- A drone's tail bay needs a shelf for its radio, a satellite antenna and a small battery, together 0.7 kg.
- Datum: aft face of the bay's front frame, on the centreline. The rear frame's face is 434 mm aft.
- At shelf height the hull's inner sides are about 119 mm from the centre in front and 86 mm at the rear.
- A cross frame supports the shelf from 42 to 48 mm aft.
- Radio: 96 wide, 58 long, centred 72 mm aft.
- Antenna: 60 across, centred 202 mm aft.
- Battery: 60 wide, 150 long, centred 347 mm aft, held by one strap 25 x 1.5 that passes under the shelf.
- All three stand on the centreline; radio and antenna stick on with foam tape.
- Damp air and engine vibration.
- Yearly number: 30.

The load is small, so stiffness against vibration and low weight decide. Birch plywood 4 mm thick, laser-cut and varnished, is enough once it is glued to both end frames, the cross frame and the hull's sides. Its long edges follow the taper of the hull, so they glue along their whole length and the shelf also braces the skin.

Two slots, 4.6 by 25.4 mm and 32 mm off centre, bring the strap down close beside the battery.

Between and beside the equipment the wood does nothing, so seven large holes take it out. Four of 54 mm lie 64 mm off centre, two of 50 mm flank the radio, and one of 50 mm sits between radio and antenna. Each stays clear of the footprints, which keep a flat face for their tape.

CAD program (build123d, mm):

```python
"""Rear shelf. y runs aft, and the datum, the front frame's aft face, is at y = 663; the underside is at z = 0."""

import math
from bisect import bisect
from build123d import *

BOND = 0.15
PLY = 6
THIN_PLY = 4
CREASE, BELLY = 528, 335
HULL = [
    (-975, 70, 406, 476, 539, 2.1, 58),
    (-960, 87, 395, 482, 544, 2.2, 62),
    (-930, 104, 383, 491, 551, 2.3, 62),
    (-880, 118, 366, 503, 558, 2.3, 54),
    (-810, 126, 347, 515, 565, 2.3, 38),
    (-730, 131, 337, 525, 571, 2.4, 22),
    (-660, 133, BELLY, CREASE, 575, 2.45, 14),
    (-400, 134, BELLY, CREASE, 589, 2.5, 14),
    (-225, 134, BELLY, CREASE, 596, 2.55, 14),
    (-150, 134, BELLY, CREASE, 610, 2.6, 14),
    (-50, 134, BELLY, CREASE, 616, 2.6, 14),
    (100, 134, BELLY, CREASE, 611, 2.6, 14),
    (400, 134, BELLY, CREASE, 599, 2.6, 14),
    (720, 123, BELLY, CREASE, 587, 2.6, 14),
    (840, 114, 346, CREASE, 581, 2.6, 14),
    (1300, 75, 414, CREASE, 558, 2.6, 14),
    (1590, 49, 457, CREASE, 543, 2.6, 14),
    (1630, 44, 474, CREASE, 540, 2.6, 14),
    (1660, 38, 502, CREASE, 538, 2.6, 14),
]
SIDE_SLOPE = 0.06  # lean of the sides, up and down from the crease
WALL = 1.8
SADDLE_Y = -280
AFT_Y = 75
FRAME_Y = (-503, SADDLE_Y - 3, AFT_Y - PLY, 609, 657, 1097)  # front faces
REAR_SHELF_Z = 440
STRAP_W = 25
STRAP_T = 1.5
STRAP_SLOT = 4.2
REAR_BATTERY, REAR_BATTERY_Y = (60, 150, 30), 1010
CUT = Mode.SUBTRACT


def hull_row(y):
    """The sizes at y, on curves through the rows of HULL that never overshoot them."""
    k = min(max(bisect([row[0] for row in HULL], y) - 1, 0), len(HULL) - 2)
    rate = lambda i: [(b - a) / (HULL[i + 1][0] - HULL[i][0]) for a, b in zip(HULL[i], HULL[i + 1])]
    slope = lambda i: [2 * p * q / (p + q) if p * q > 0 else 0 for p, q in zip(rate(max(i - 1, 0)), rate(min(i, len(HULL) - 2)))]
    h = HULL[k + 1][0] - HULL[k][0]
    t = (y - HULL[k][0]) / h
    return [(1 + 2 * t) * (1 - t) ** 2 * a + t * (1 - t) ** 2 * h * p + t * t * (3 - 2 * t) * b + t * t * (t - 1) * h * q
            for a, b, p, q in zip(HULL[k], HULL[k + 1], slope(k), slope(k + 1))][1:]


def hull_sizes(y, inset):
    """The same, so far inside the skin."""
    w, belly, crease, crown, n, r = hull_row(y)
    dw, db, _, dc, _, _ = [inset * math.hypot(1, b - a) for a, b in zip(hull_row(y - 0.5), hull_row(y + 0.5))]
    return w - dw, belly + db, crease, crown - dc, n, r - inset


def crown_x(y, z, inset=0):
    """Half width of the fuselage at a height."""
    w, _, crease, crown, n, _ = hull_sizes(y, inset)
    return (w - SIDE_SLOPE * abs(z - crease)) * (1 - max((z - crease) / (crown - crease), 0) ** n) ** (1 / n)


y0 = FRAME_Y[4] + PLY
y1 = FRAME_Y[5]
z = REAR_SHELF_Z
straps = [(REAR_BATTERY[0] / 2 + STRAP_T / 2, REAR_BATTERY_Y)]
holes = [(x, y, 54) for x in (-64, 64) for y in (805, 900)] + [(0, 800, 50), (-80, 742, 50), (80, 742, 50)]
thickness = THIN_PLY
notch_y = None
opening = None

ys = [y0 + 0.1 + (y1 - y0 - 0.2) * k / 8 for k in range(9)]
left, right = ([Vector(s * crown_x(y, z, WALL + BOND), y) for y in ys] for s in (1, -1))
with BuildPart() as board:
    with BuildSketch():
        with BuildLine():
            Spline(*left)
            Line(left[-1], right[-1])
            Spline(*right)
            Line(right[0], left[0])
        make_face()
        for x, y in straps:
            with Locations(*((s * (x + (STRAP_SLOT - STRAP_T) / 2), y) for s in (1, -1))):
                Rectangle(STRAP_SLOT + 0.4, STRAP_W + 0.4, mode=CUT)
        for x, y, d in holes:
            with Locations((x, y)):
                Circle(d / 2, mode=CUT)
        if notch_y:  # unused here: this shelf has no notches
            with Locations(*((s * 118, notch_y) for s in (1, -1))):
                Rectangle(60, PLY + 2 * BOND, mode=CUT)
        if opening:
            add(opening, mode=CUT)
    extrude(amount=thickness)

result = board.part
```
